Nine cables and a hose, a bundle 31 mm across, rise through the middle of a robot's turning waist and must be kept from the greased gears around them. The part stands still in the cast base, in a 55 mm H7 bore that runs 24 mm down from the seat face, our datum. The reducer stands on the same face, with a 73 mm hole round the tube, and a grease sump in the face begins 31 mm from the axis. From 28 to 138 mm above the datum a gear with a 58 mm bore spins round it at up to 1,100 rpm. A shaft seal for 55 mm sits from 141 to 149 mm and turns with the robot, 155° either way. Plastic bushes for a 45 mm bore protect the lines at both ends. We build 300 robots a year.

The tube has to be a barrier, a seal track and a smooth way for cables at once. Bushes and seal set 45 mm inside and 55 outside, which leaves a 5 mm wall and 1.5 mm of air to the spinning gear.

It is turned from thick C45 tube. The lower end is 55.08 mm across and is pressed into the base, so it needs no screws where there is no room for any. A collar 60 mm across and 4 mm high lands on the seat face and sets the height. It ends well below the gear.

The tube rises 164 mm above the datum, 15 mm past the seal. The seal's track is cut in the first chucking. A small taper at the top lets the seal slide on, and both mouths are chamfered inside by 2 mm for the bushes.

The model, in CadQuery:

```python
"""Cable tube. z = 0 is the underside of the base's feet, 150 below the seat face."""

import cadquery as cq

DECK_UNDER = 126
DECK_SEAT = 150
TUBE_D, TUBE_BORE, TUBE_COLLAR, TUBE_TOP = 55, 45, (60, 4), 314

# (radius, level)
TUBE_OUTSIDE = [(TUBE_D / 2 - 0.5, DECK_UNDER + 1), (TUBE_D / 2 + 0.04, DECK_UNDER + 3), (TUBE_D / 2 + 0.04, DECK_SEAT), (TUBE_COLLAR[0] / 2, DECK_SEAT), (TUBE_COLLAR[0] / 2, DECK_SEAT + TUBE_COLLAR[1]),
                (TUBE_D / 2, DECK_SEAT + TUBE_COLLAR[1]), (TUBE_D / 2, TUBE_TOP - 3), (TUBE_D / 2 - 1, TUBE_TOP)]
TUBE_INSIDE = [(TUBE_BORE / 2 + 2, DECK_UNDER + 1), (TUBE_BORE / 2, DECK_UNDER + 3), (TUBE_BORE / 2, TUBE_TOP - 2), (TUBE_BORE / 2 + 2, TUBE_TOP)]

tube = (
    cq.Workplane("XZ")
    .polyline(TUBE_OUTSIDE + TUBE_INSIDE[::-1])
    .close()
    .revolve(360, (0, 0, 0), (0, 1, 0))
)

result = tube
```
